A robot of 0.8 kg rests partly on a 12 mm steel ball held in a cup. We need the piece that closes the cup and bears on the ball, 6,000 a year.

Datum is the ball's centre. The cup's top face is 7.3 above it. Seen from above, the cup is 15.4 round with two ears of 4.8 at ±8.5, on a line across the robot. Its bore is 12.75 wide at the top. Two windows, about 3 wide and open to the top, lie at 45 degrees to the ears. Screws of 2.2 pass down through this piece into the ears, and a flat plate lies on top of it.

The worst load is 8 N straight up. There is no oil. The ball must roll freely and must not pull the robot to one side.

Drag that is lopsided would steer the robot, so the ball bears on four equal ribs: two on the robot's centre line and two across it. Each is 1 mm wide and meets the ball at 45 degrees, 4.25 mm out from the vertical axis. At 8 N a rib carries 8 / (4 x 0.707) = 2.8 N.

Acetal runs dry on steel, and injection moulding forms the ribs in one shot. The back is flat, so the mould parts there and needs no slides.

The 1.2 mm plate follows the cup's outline, ears included. A ring of 12.5 mm reaches 2.4 mm down into the cup's bore and centres the ribs over the ball. It is cut away behind the windows, so these stay open. The screw holes are 2.4 mm; the screws clamp the seat and thread only into the cup.

The part in CadQuery (millimetres):

```python
"""Castor seat, about the ball's centre, with z up. It is drawn turned by 45 degrees: the gaps for the windows lie on x, and the line of the ears, which runs across the robot, lies at 45 degrees to x."""

import math
import cadquery as cq

BALL_D, BALL_PLAY = 12, 0.25
CUP_D = 15.4
CUP_TOP = 7.3
CASTOR_PITCH = 17
CASTOR_EAR_D = 4.8
CASTOR_TURN = 45  # between ears and windows
WINDOW_W = 2.8
SEAT_T, SEAT_RIBS = 1.2, 4  # two ribs lie on the robot's centre line and two across it, so that the ball doesn't steer
CLEAR_TAPPING = 2.4


def castor_plan(z):
    r, ear, reach = CUP_D / 2, CASTOR_EAR_D / 2, CASTOR_PITCH / 2
    c = (r - ear) / reach
    s = math.sqrt(1 - c * c)
    return (
        cq.Workplane("XY", origin=(0, 0, z))
        .moveTo(reach + ear * c, -ear * s)
        .threePointArc((reach + ear, 0), (reach + ear * c, ear * s))
        .lineTo(r * c, r * s)
        .threePointArc((0, r), (-r * c, r * s))
        .lineTo(-reach - ear * c, ear * s)
        .threePointArc((-reach - ear, 0), (-reach - ear * c, -ear * s))
        .lineTo(-r * c, -r * s)
        .threePointArc((0, -r), (r * c, -r * s))
        .close()
    )


touch = BALL_D / 2 * math.sqrt(2) + 0.02  # the ribs bear on the ball at 45 degrees
spigot, ring = BALL_D / 2 + BALL_PLAY, 2.4

# plate and ribs, with the ears on x until they are turned
seat = (
    castor_plan(CUP_TOP)
    .extrude(SEAT_T)
    .faces(">Z")
    .workplane(origin=(0, 0, 0))
    .rarray(CASTOR_PITCH, 1, 2, 1)
    .hole(CLEAR_TAPPING)
)
rib = (
    cq.Workplane("XZ")
    .polyline([(touch - CUP_TOP, CUP_TOP), (4.8, touch - 4.8), (spigot - 0.5, touch - 4.8), (spigot - 0.4, CUP_TOP)])
    .close()
    .extrude(0.5, both=True)
)
for k in range(SEAT_RIBS):
    seat = seat.union(rib.rotate((0, 0, 0), (0, 0, 1), k * 360 / SEAT_RIBS))
seat = seat.rotate((0, 0, 0), (0, 0, 1), CASTOR_TURN)

gap = (
    cq.Workplane("YZ")
    .polyline([(-WINDOW_W / 2, CUP_TOP), (WINDOW_W / 2, CUP_TOP),
               (WINDOW_W / 2 + 0.1, CUP_TOP - ring), (-WINDOW_W / 2 - 0.1, CUP_TOP - ring)])
    .close()
    .extrude(CUP_D, both=True)
)
collar = (
    cq.Workplane("XZ")
    .polyline([(spigot, CUP_TOP), (spigot - 0.1, CUP_TOP - ring + 0.4), (spigot - 0.4, CUP_TOP - ring),
               (spigot - 1.2, CUP_TOP - ring), (spigot - 1.3, CUP_TOP)])
    .close()
    .revolve(360, (0, 0, 0), (0, 1, 0))
    .cut(gap)  # behind the windows
)

result = seat.union(collar)
```
